The owner levels a turntable by turning a knob on its top. This piece links that knob to the foot on the shelf. Heights count from the floor of the hole in the foot, at mid setting.

- Foot: a hole 6.55 mm wide and 10.5 mm deep. The foot stays still while this piece turns in it. An M3 screw enters from the side at 7 mm high, and its point stops 2.5 mm from the axis; it must keep the foot from dropping off.
- Bush in the plinth: M8, from 13 to 28 mm high. The setting moves this piece 2.5 mm up and down in it.
- Knob: an M8 thread 12 mm deep, open at 89.5 mm high, locked for good.
- Load: up to 170 N along the axis.
- The setting must hold by itself.
- 900 a year, indoors.

One straight rod does it, cut from 8 mm bright bar in 303 stainless steel, so its shank needs no turning.

The lower end is turned to 6.4 mm, 0.15 mm loose in the foot, and greased. A groove 4 mm wide and 4.6 mm across at its core lies at the retaining screw's height. The 3 mm screw has 0.5 mm of room above and below it and 0.2 mm at its point, so it holds the foot without rubbing. The core is the weakest section: 170 N on 16.6 mm² is 10 MPa.

The levelling thread runs from 11 to 34 mm, past the top of the bush with the rod at its lowest. At 1.25 mm a turn, M8 is fine enough for levelling and locks itself under the weight. It is cut in the same chucking as the pivot, so the two run true.

At 100 mm long, the rod enters the knob by 10.5 mm. That end has 14 mm of thread.

The model, in FreeCAD:

```python
"""Foot rod. Its greased end turns in the foot, whose screw stands in the groove."""

import FreeCAD as App
import Part
from FreeCAD import Vector

BASE_Z = 20
ADJUST = 2.5
PAD_T = 2
FOOT_FLANGE_T = 3
FOOT_H = BASE_Z - FOOT_FLANGE_T - ADJUST - PAD_T
FOOT_FLOOR = 2
GRUB_Z = 3.5
ROD_L = 100
ROD_END_D = 6.4
ROD_END_L = 11
ROD_GROOVE_D = 4.6
ROD_GROOVE_W = 4
ROD_GROOVE_Z = FOOT_H - GRUB_Z - FOOT_FLOOR
CHAMFER = 0.7


rod = Part.makeCone(ROD_END_D / 2 - CHAMFER, ROD_END_D / 2, CHAMFER).multiFuse([
    Part.makeCylinder(ROD_END_D / 2, ROD_END_L - CHAMFER, Vector(0, 0, CHAMFER)),
    Part.makeCone(ROD_END_D / 2, 8 / 2, 0.8, Vector(0, 0, ROD_END_L)),
    Part.makeCylinder(8 / 2, ROD_L - CHAMFER - ROD_END_L - 0.8, Vector(0, 0, ROD_END_L + 0.8)),
    Part.makeCone(8 / 2, 8 / 2 - CHAMFER, CHAMFER, Vector(0, 0, ROD_L - CHAMFER)),
])

groove_base = Vector(0, 0, ROD_GROOVE_Z - ROD_GROOVE_W / 2)
groove = Part.makeCylinder(8 / 2, ROD_GROOVE_W, groove_base).cut(
    Part.makeCylinder(ROD_GROOVE_D / 2, ROD_GROOVE_W, groove_base)
)

result = rod.cut(groove).removeSplitter()
Part.show(result)
```
